- A floor robot looks ahead by infrared through a dark window in its moving bumper. This is that window.
- Datum: the robot's vertical axis and the floor; x points forward.
- The bumper wall is ABS, 2.2 mm thick, with an outside radius of 173.6 mm at 35 mm height and 173.9 at 65.
- Its opening at the nose runs from 34.6 to 65.4 mm high. It narrows slightly toward the ends, which lie 137.7 mm to either side. Corners are rounded by about 3 mm.
- The outside must be flush with the bumper.
- Below the window a rubber strip runs round the bumper, 23.5 to 32 mm high, and reaches a radius of 176 mm.
- Receivers behind it reach x = 164.5 mm at 50 mm height. The chassis wall behind it reaches a radius of 165.7 mm at 32.5 mm height. The bumper moves back by 4 mm.
- Two more sensors look out 22.5° to either side.
- Knocks: a 3.8 kg robot at 0.3 m/s, or 0.17 J.
- 100,000 a year.

The window must pass infrared and survive knocks from rungs and leaning chair legs; an upright leg meets the rubber strip first. Infrared-clear polycarbonate does both, and injection moulding gives the curve directly.

One pane covers all the sensors. It is 2.2 mm thick, the same as the bumper wall, so its face lies flush in the opening. Behind it a 1.2 mm flange runs from 32.5 to 67.5 mm high and overlaps the wall by about 2 mm at the nose. The flange also backs the gap round the pane, which is 0.9 mm above and below at the nose and about 0.2 mm at the ends. A knock pushes the pane inward, away from the wall, so the flange is welded to the wall's inner face.

Pane and flange together end at a radius of about 170.4 mm. With the bumper fully pressed that leaves about 1.5 mm to the receivers. The tightest spot is the flange's lower edge, at a radius of 170.2 mm: it stops 0.5 mm short of the chassis wall.

The pane reaches only 52° round, so the mould opens straight forward without slides. The gate sits on the flange, where the bumper hides its mark.

The model, in build123d:

```python
"""Bumper window."""

from build123d import *

DRAFT, STEEP = 1, 0.6
RADIUS = 174
FOOT_RADIUS = 173.4
SKIRT = 19
BAND = 70
WINDOW_HALF, WINDOW_LOW, WINDOW_HIGH = 138, 35, 65
ADD = Mode.ADD
KEEP = Mode.INTERSECT


def outline(*points):
    """A closed outline; a third number rounds that corner."""
    with BuildSketch() as sketch:
        Polygon(*(p[:2] for p in points), align=None)
        for p in points:
            if len(p) > 2:
                fillet(sketch.vertices().sort_by_distance((p[0], p[1], 0))[0], p[2])
    return sketch.sketch


def rect(x0, x1, y0, y1, r=0):
    return outline(*((x, y, r)[:3 if r else 2] for x, y in ((x0, y0), (x1, y0), (x1, y1), (x0, y1))))


def drawn(sketch, z0, z1, draft):
    """The solid that a sketch at z0 sweeps toward z1, narrowing by the draft."""
    with BuildPart() as solid:
        extrude(sketch, amount=abs(z1 - z0), taper=draft)
    return Pos(0, 0, z0) * (solid.part if z1 > z0 else solid.part.mirror(Plane.XY))


def prism(sketch, z0, z1, draft=DRAFT, mode=ADD, on=Plane.XY):
    add(on * drawn(sketch, z0, z1, draft), mode=mode)


def turned(*profile, start=180, sweep=360, mode=ADD, at=(0, 0)):
    """Revolves a profile (radius, z) about the upright through at."""
    with BuildPart() as solid:
        revolve(Plane.XZ * outline(*profile), Axis.Z, sweep)
    add(Pos(*at) * Rot(0, 0, start) * solid.part, mode=mode)


def wall_radius(z):
    """The outside of the round wall, which leans out as it rises."""
    return FOOT_RADIUS + (RADIUS - FOOT_RADIUS) * (z - SKIRT) / (BAND - SKIRT)


FORWARD = Plane.YZ  # sketches in (y, z), drawn along +x

low, high = WINDOW_LOW - 2.5, WINDOW_HIGH + 2.5
with BuildPart() as window:
    sill, head = WINDOW_LOW + 0.42, WINDOW_HIGH - 0.42
    turned((wall_radius(sill), sill + 0.08), (wall_radius(head), head - 0.08), (wall_radius(head) - 2.2, head), (wall_radius(sill) - 2.2, sill))
    with BuildPart(mode=KEEP):
        prism(rect(-WINDOW_HALF + 0.35, WINDOW_HALF - 0.35, WINDOW_LOW + 0.3, WINDOW_HIGH - 0.3, 2.8), 100, 110, STEEP, on=FORWARD)
        prism(rect(110, 190, -190, 190), low, high, 0)
    with BuildPart() as flange:
        turned((wall_radius(low) - 2.2, low), (wall_radius(high) - 2.2, high), (wall_radius(high) - 3.4, high), (wall_radius(low) - 3.4, low), start=-53.8, sweep=107.6)
    add(flange.part)

result = window.part
```
